Design the piece that clamps a sealing ferrule into a stainless instrument port, 2,000 a year. The port's face is the datum: its 10-32 UNF thread runs 5 mm deep, and the ferrule's flat back, 2.96 mm across with a 1.65 mm hole, comes to rest 3.0 mm below the face. A 1.59 mm tube runs through on the axis and must neither turn nor bind as the ferrule is tightened. Users have a quarter-inch open wrench and apply about 600 N mm. Neighbouring ports limit the width to 9 mm, and the tube has room for a piece 12 mm long. It stays outside the liquid but is splashed with solvents and steamed at 121 °C.

I turn it from 6.35 mm hexagon bar, so the wrench flats come with the stock. 316 stainless withstands the splashes and the steam.

The torque gives about 600 / (0.2 × 4.78) = 628 N. The thread is cut to class 2A with 4.78 mm crests. Its end is a 3.6 mm lip, below the thread's root of about 3.76 mm, so the thread starts cleanly; a 45° chamfer follows. With 3.0 mm in the port, 2.2 mm of full thread carries the load at about 43 MPa in shear. The flat end, 3.4 mm across inside its rounded edge, reaches past the ferrule's back.

The thread runs out on a 4.0 mm neck. The shank is 7.6 mm long, so the 3.3 mm head stays 4.6 mm off the port and cannot take the clamp load. Both head faces are chamfered at 30°. A 1.7 mm bore clears the tube by 0.11 mm, and at 10.9 mm it is only 6.4 diameters deep, an easy drilling job.

The part in build123d (millimetres):

```python
"""Nut. z runs out of the port from the end that presses on the ferrule; the port's face is at z = 3.0 once tightened."""

from math import cos, radians, tan
from build123d import *

THREAD_D = 4.78  # class 2A crests, 4.651 to 4.803
THREAD_L = 6.2
NUT_END_D = 3.6
NUT_LIP_L = 0.2
NUT_LIP_R = 0.1
NECK_D = 4.0  # the thread runs out on it
SHANK_L = 7.6
HEAD_AF = 6.35
HEAD_L = 3.3
HEAD_FACE_D = 6.1
HEAD_CHAMFER_ANGLE = 30
NUT_BORE = 1.7  # spins freely on the tube


def corners(af):
    """A hexagon's size across its corners."""
    return af / cos(radians(30))


def rise(run, angle):
    return run * tan(radians(angle))


HEAD_R = corners(HEAD_AF) / 2 + 0.05  # turned faces run out just past the corners
HEAD_CHAMFER = rise(HEAD_R - HEAD_FACE_D / 2, HEAD_CHAMFER_ANGLE)
NUT_L = SHANK_L + HEAD_L
SHANK_OUTLINE = [
    (NUT_END_D / 2, 0),
    (NUT_END_D / 2, NUT_LIP_L),
    (THREAD_D / 2, NUT_LIP_L + (THREAD_D - NUT_END_D) / 2),
    (THREAD_D / 2, THREAD_L - (THREAD_D - NECK_D) / 2),
    (NECK_D / 2, THREAD_L),
    (NECK_D / 2, SHANK_L),
]

with BuildPart() as nut:
    # Head, chamfered on both sides
    with BuildSketch(Plane.XY.offset(SHANK_L)):
        RegularPolygon(HEAD_AF / 2, 6, major_radius=False)
    extrude(amount=HEAD_L)
    with BuildSketch(Plane.XZ):
        for z, depth in ((SHANK_L, HEAD_CHAMFER), (NUT_L, -HEAD_CHAMFER)):
            Polygon((HEAD_FACE_D / 2, z), (HEAD_R, z), (HEAD_R, z + depth), align=None)
    revolve(axis=Axis.Z, mode=Mode.SUBTRACT)
    # Rounded lip, thread and neck
    with BuildSketch(Plane.XZ):
        Polygon((0, 0), *SHANK_OUTLINE, (0, SHANK_L), align=None)
    revolve(axis=Axis.Z)
    fillet(nut.edges().filter_by(GeomType.CIRCLE).sort_by(Axis.Z)[0], NUT_LIP_R)
    Hole(NUT_BORE / 2)

result = nut.part
```
